- Job: hold the arm of a thigh brace on the thigh rod of a walking exoskeleton, so that it neither turns nor slips.
- Datum: rod axis, at the arm's mid-height.
- Rod: 19.96 mm steel tube with a flat 8.48 mm from its axis, 25 mm tall between its curved run-outs.
- Arm: its foot lies on that flat, 24.6 mm high, and 52 mm wide at its top to 72 mm at its bottom, with M6 threads 16 mm either side of the axis. They run right through, 14.5 and 18.5 mm long, and the thigh's strap lies behind them, so no screw may stick out.
- The thigh pushes the arm with 450 N at 150 mm, which twists it about the rod by 67 N m either way.
- Room along the rod: 19 mm above the datum to the hip barrel, 43 mm below to the telescope at its shortest.
- Worn indoors against clothing; 200 a year.

The arm must stay flat on the rod, because the flat is what stops it from turning. The flat is only 10.5 mm wide, so to keep the arm from tipping over one edge, two screws must each pull 67 / (2 × 0.00526) = 6.4 kN. M6 screws of class 10.9 can be tightened to about twice that. Even without friction, three quarters of the flat's width then stay pressed.

The bracket is therefore a saddle behind the rod, milled from 7075 and anodised. Its bore is 19.96 mm, the rod's own size, so it bears all round the back. Its front face ends 1 mm short of the arm. Without that gap the screws would clamp bracket to arm and leave the rod loose.

It is 28 mm tall, a little more than the arm's foot, and fits under the hip barrel with 5 mm to spare. Behind the rod 7 mm of metal remains. The screw heads sink into 11 mm counterbores 8 mm deep, and the rear corners have 6 mm radii where clothing rubs. The saddle is 56 mm wide for their sake: at 45 mm the counterbores would cut into these radii and leave a wall that thins from 1 mm to a sharp edge, just where it should be smooth. At 56 mm the radii begin 0.5 mm outside the counterbores, and 6.5 mm of metal lies between each counterbore and the saddle's side.

CAD program (build123d, mm):

```python
"""Thigh bracket. A saddle whose two screws draw the thigh arm against the rod's flat."""

import math
from build123d import *

ROD_D = 20
ROD_PLAY = 0.04
KEY_DEPTH = 1.5
BRACKET_T = 28
BRACKET_W = 56                                          # keeps the counterbores clear of the rear corners' radii
BRACKET_HOLES = 16
BRACKET_SEAT = -9
ROD_FLAT = (ROD_D - ROD_PLAY) / 2 - KEY_DEPTH           # keys the thigh arm
PITCH = {3: 0.5, 4: 0.7, 5: 0.8, 6: 1, 8: 1.25, 18: 1}
CUT = Mode.SUBTRACT


def sin(a):
    return math.sin(math.radians(a))


def cos(a):
    return math.cos(math.radians(a))


def polar(r, a):
    return r * cos(a), r * sin(a)


def path(points, radii, closed=False):
    """Straights through the points, with a radius at each corner."""
    points, corners = [Vector(p) for p in points], []
    for k, (p, r) in enumerate(zip(points, radii)):
        if not r:
            corners.append((p, None, p))
            continue
        a, b = (points[k - 1] - p).normalized(), (points[(k + 1) % len(points)] - p).normalized()
        half = math.acos(a.dot(b)) / 2
        corners.append((p + a * (r / math.tan(half)), p + (a + b).normalized() * (r / math.sin(half) - r), p + b * (r / math.tan(half))))
    return joined(corners, closed)


def joined(corners, closed):
    edges = []
    for k, (start, middle, end) in enumerate(corners):
        if middle is not None:
            edges.append(Edge.make_three_point_arc(start, middle, end))
        elif (end - start).length > 1e-6:
            edges.append(Edge.make_line(start, end))
        following = corners[(k + 1) % len(corners)][0]
        if (closed or k + 1 < len(corners)) and (following - end).length > 1e-6:
            edges.append(Edge.make_line(end, following))
    return Wire(edges)


def outline(corners):
    """A sketch from corners (x, y) or (x, y, radius)."""
    return Face(path([c[:2] for c in corners], [c[2] if len(c) > 2 else 0 for c in corners], True))


def hull(circles):
    """A sketch from tangents round circles (x, y, r), anticlockwise; a negative radius is a hollow."""
    normals = []
    for (x, y, r), (u, v, s) in zip(circles, circles[1:] + circles[:1]):
        normals.append(math.degrees(math.atan2(v - y, u - x) - math.acos((r - s) / math.hypot(u - x, v - y))))
    corners = []
    for k, (x, y, r) in enumerate(circles):
        a, b = normals[k - 1], normals[k]
        middle = a + (b - a) % 360 / 2 if r > 0 else a - (a - b) % 360 / 2
        start, crown, end = (Vector(x, y) + Vector(polar(r, t)) for t in (a, middle, b))
        corners.append((start, crown if r else None, end))
    return Face(joined(corners, True))


def slot(a, b, width):
    return hull([(*a, width / 2), (*b, width / 2)])


def along_z(sketch, z0, z1, mode=Mode.ADD):
    """Extrudes a sketch drawn in (x, y)."""
    extrude(Plane.XY.offset(z0) * sketch, z1 - z0, dir=(0, 0, 1), mode=mode)


def hole(at, way, d, depth, kind="drill", lead=0.0, thread=0.0):
    """A hole from its mouth: "drill", "flat" (counterbore), "ream", "bore" (bearing seat) or "tap" (threaded so deep); lead is its chamfer."""
    r = d / 2
    core = {"tap": r - PITCH.get(d, 0) / 2, "ream": r - 0.1}.get(kind, r)
    full, end = (thread if kind == "tap" else depth), depth + (kind == "ream")
    tip = 0 if kind in ("flat", "bore") else core * math.tan(math.radians(20))
    profile = [(0, 0), (r + lead, 0), (r, lead), (r, full), (core, full), (core, end), (0, end + tip)]
    mouth = Plane(at, z_dir=way)
    revolve(mouth.location * (Plane.XZ * outline(list(dict.fromkeys(profile)))), Axis(at, way), mode=CUT)


Y = Vector(0, 1, 0)

w, face = BRACKET_W / 2, ROD_FLAT - 1
with BuildPart() as part:
    along_z(outline([(-w, face, 1), (-w, -17, 6), (w, -17, 6), (w, face, 1)]), -BRACKET_T / 2, BRACKET_T / 2)
    along_z(slot((0, 0), (0, ROD_D), ROD_D - ROD_PLAY), -BRACKET_T / 2, BRACKET_T / 2, CUT)
    for x in (-BRACKET_HOLES, BRACKET_HOLES):
        hole((x, -17, 0), Y, 6.6, face + 18)
        hole((x, -17, 0), Y, 11, 17 + BRACKET_SEAT, "flat")

result = part.part
```
